Job: close the top of a small stepper motor and hold its upper bearing. All heights are from the stator's top face.

- Stator: 28 mm square, 16 mm bore, 0.05 mm air gap to the rotor, which ends 2 mm below the stator's top face. Four pegs, 0.91 mm across and 0.25 mm high, stand at ±8.2 and ±12.3 mm.
- Bearing: 14 mm outside, 4 mm wide, top face at 5.2 mm. It pushes up with 36.5 N: 30 N from seating a nozzle and 6.5 N from the wave washer under the lower bearing. Its inner ring must turn freely. The shaft is 8 mm.
- Coil ends and a circuit board fill an octagon, 12.3 mm from axis to side, up to 4.8 mm, round a 17.8 mm hole in the middle. The board's tab, 12.6 mm wide, runs on into the lead bush at 3.7 to 4.5 mm.
- A lead bush leaves through one side: 14 mm wide, 15.6 mm at its dovetailed back, 5.9 mm high.
- Four M2.5 screws on a 23 mm square; heads 4.5 mm across and 1.7 mm high, undersides at 4.8 mm.
- Spanner flats on the shaft start at 8.5 mm.
- 5,000 a year, from dies without side slides.

Upward thrust ends here, so the bearing seat has a solid floor 2.1 mm thick. A 12 mm relief, 0.5 mm deep, lets that floor touch the outer ring only.

The cap is die-cast A380. Its bearing seat and the 15.994 mm spigot for the stator's bore are turned in one chucking, because any offset between them comes out of the 0.05 mm gap. Four 1 mm holes drop over the stator's pegs and set the cap's angle. They have only 0.045 mm of play a side, so they are drilled in that same chucking, not cast.

The window for the lead bush copies its dovetail with 0.1 mm of play and runs down to the stator's face. It therefore draws with the coil room, without a slide, and the cap is simply lowered over the bush.

The corners are cut down by 2.5 mm. The screw heads then end at 6.5 mm, below the cap's 7.3 mm top and clear of a spanner. Upright walls in these cuts would drag in the die, so they have 1° of draft, like the outside. They open upward from the cuts' floors, which keeps the full 0.25 mm of room round the screw heads.

The part in FreeCAD (millimetres):

```python
"""Rear cap."""

import math
import FreeCAD as App
import Part
from FreeCAD import Vector

LEAD_IN = 0.3
FRAME, CORNER_R, HOLE_SQUARE = 28, 2, 23
REAR_CAP_H = 7.3
NOTCH_FROM, NOTCH_DEPTH, NOTCH_R, REAR_EDGE_R = 9, 2.5, 2.5, 0.5
TIE_CLEAR_D = 2.8
OUTER_DRAFT, INNER_DRAFT = 1, 2
CAVITY, CAVITY_R, CAVITY_FLOOR_R, CAVITY_DEPTH = 12.6, 1.5, 0.6, 5.7  # octagonal room for the coil ends, from the axis to a side
BOSS_D, SPIGOT_H, SPIGOT_PLAY = 16.7, 1.3, 0.006  # bearing boss, and its spigot in the stator's bore
SHAFT_HOLE_D, RING_RELIEF_D, RING_RELIEF_H = 8.4, 12, 0.5
POLES = 8
STATOR_BORE = 16
SHOE = 9
DIMPLE_X = 8.2
DIMPLE_Y = 12.3
DIMPLE_HOLE_D, DIMPLE_HOLE_DEPTH = 1, 0.6  # the last sheet's pegs clock the rear cap
POLE_ANGLE = 360 / POLES
DIMPLE_SPOTS = [(x * DIMPLE_X, y * DIMPLE_Y) for x in (-1, 1) for y in (-1, 1)]
BEARING_D = 14
REAR_SEAT_DEPTH = CAVITY_DEPTH - RING_RELIEF_H
BOARD_TAB_W = 12.6
BUSH_W = 14
BUSH_X = -16.8
BUSH_BACK_X, BUSH_NECK_H, BUSH_DOVETAIL, BUSH_PLAY = -12.4, 5.9, 0.8, 0.1  # its dovetail lies in the rear cap's window
Z_AXIS = Vector(0, 0, 1)


def half_section(points):
    """The face that a round piece is revolved from: (radius, height) corners."""
    corners = [Vector(r, 0, z) for r, z in points]
    return Part.Face(Part.makePolygon(corners + corners[:1]))


def rectangle(x, y, length, width):
    """The corners of a rectangle centred on (x, y), counterclockwise."""
    return [(x + i * length / 2, y + j * width / 2) for i, j in ((-1, -1), (1, -1), (1, 1), (-1, 1))]


def outline(points, z, inset, radius):
    """The wire at height z of a counterclockwise polygon whose sides move in by inset; radius rounds its corners before the move."""
    points = [Vector(x, y, z) for x, y in points]
    corners, arcs = [], []
    for before, point, after in zip(points[-1:] + points[:-1], points, points[1:] + points[:1]):
        n1 = Z_AXIS.cross((point - before).normalize())
        n2 = Z_AXIS.cross((after - point).normalize())
        inward = (n1 + n2) * (1 / (1 + n1.dot(n2)))
        corners.append(point + inward * inset)
        centre, r = point + inward * radius, radius - inset
        arcs.append((centre - n1 * r, centre - (n1 + n2).normalize() * r, centre - n2 * r))
    if not radius:
        return Part.makePolygon(corners + corners[:1])
    edges = []
    for arc, following in zip(arcs, arcs[1:] + arcs[:1]):
        edges.append(Part.Arc(*arc).toShape())
        edges.append(Part.LineSegment(arc[2], following[0]).toShape())
    return Part.Wire(edges)


def drafted(points, z, height, angle, radius=0):
    """A prism on the polygon at height z, narrowing upward by angle; a negative height builds it downward."""
    inset = height * math.tan(math.radians(angle))
    return Part.makeLoft([outline(points, z, 0, radius), outline(points, z + height, inset, radius)], True, True)


def edges_at(shape, z):
    """The edges of shape that lie at height z."""
    return [e for e in shape.Edges if abs(e.BoundBox.ZMin - z) < 1e-3 and abs(e.BoundBox.ZMax - z) < 1e-3]


def coil_room():
    """The ring-shaped room of an end cap round its bearing boss, from the stack's face upward."""
    corner = CAVITY / math.cos(math.radians(POLE_ANGLE / 2))
    angles = [math.radians((i + 0.5) * POLE_ANGLE) for i in range(POLES)]
    octagon = [(corner * math.cos(a), corner * math.sin(a)) for a in angles]
    room = drafted(octagon, 0, CAVITY_DEPTH, INNER_DRAFT, CAVITY_R)
    widening = CAVITY_DEPTH * math.tan(math.radians(INNER_DRAFT))
    room = room.cut(Part.makeCone(BOSS_D / 2, BOSS_D / 2 + widening, CAVITY_DEPTH))
    return room.makeFillet(CAVITY_FLOOR_R, edges_at(room, CAVITY_DEPTH))


def spigot_section(face, way):
    """The spigot that centres a cap in the stator; it stands from height face along way."""
    r, end = (STATOR_BORE - SPIGOT_PLAY) / 2, face + way * SPIGOT_H
    return half_section([(0, face), (r, face), (r, end - way * LEAD_IN), (r - LEAD_IN, end), (0, end)])


def dovetail(front, play=0):
    """The lead bush seen from above, from x = front to its back."""
    half, back = BUSH_W / 2 + play, BUSH_BACK_X + play
    side = [(front, half), (BUSH_BACK_X - BUSH_DOVETAIL, half), (BUSH_BACK_X - LEAD_IN, half + BUSH_DOVETAIL), (back, half + BUSH_DOVETAIL)]
    return [(x, -y) for x, y in side] + side[::-1]


def bush_window():
    """The way through the rear cap's wall: the bush's dovetail, and behind it the board's tab."""
    roof = BUSH_NECK_H + BUSH_PLAY
    window = drafted(dovetail(BUSH_X, BUSH_PLAY), roof, -roof, OUTER_DRAFT)
    length = FRAME / 2 - SHOE
    tab = drafted(rectangle(-SHOE - length / 2, 0, length, BOARD_TAB_W + 3 * LEAD_IN), 0, CAVITY_DEPTH - BUSH_PLAY, INNER_DRAFT)
    return window.fuse(tab).removeSplitter()


seat, notch = BEARING_D / 2, FRAME / 2
cap = drafted(rectangle(0, 0, FRAME, FRAME), 0, REAR_CAP_H, OUTER_DRAFT, CORNER_R)
# the corners are cut down for the screw heads; the cuts widen upward, to leave the die, and run out past the top
notch_at = NOTCH_FROM + notch / 2
for x in (-notch_at, notch_at):
    for y in (-notch_at, notch_at):
        cap = cap.cut(drafted(rectangle(x, y, notch, notch), REAR_CAP_H - NOTCH_DEPTH, NOTCH_DEPTH + LEAD_IN, -OUTER_DRAFT, NOTCH_R))
cap = cap.makeFillet(REAR_EDGE_R, edges_at(cap, REAR_CAP_H))
cap = cap.cut(coil_room())
cap = cap.cut(bush_window())
cap = cap.fuse(spigot_section(0, -1).revolve(Vector(0, 0, 0), Z_AXIS, 360)).removeSplitter()
# bearing seat, whose floor touches the outer ring only
bore = half_section([(0, -SPIGOT_H), (seat + LEAD_IN, -SPIGOT_H), (seat, LEAD_IN - SPIGOT_H), (seat, REAR_SEAT_DEPTH), (RING_RELIEF_D / 2, REAR_SEAT_DEPTH),
                     (RING_RELIEF_D / 2, CAVITY_DEPTH), (SHAFT_HOLE_D / 2, CAVITY_DEPTH), (SHAFT_HOLE_D / 2, REAR_CAP_H), (0, REAR_CAP_H)])
cap = cap.cut(bore.revolve(Vector(0, 0, 0), Z_AXIS, 360))
for x in (-HOLE_SQUARE / 2, HOLE_SQUARE / 2):
    for y in (-HOLE_SQUARE / 2, HOLE_SQUARE / 2):
        cap = cap.cut(Part.makeCylinder(TIE_CLEAR_D / 2, REAR_CAP_H, Vector(x, y, 0)))
for x, y in DIMPLE_SPOTS:
    cap = cap.cut(Part.makeCylinder(DIMPLE_HOLE_D / 2, DIMPLE_HOLE_DEPTH, Vector(x, y, 0)))

result = cap.removeSplitter()
Part.show(result)
```
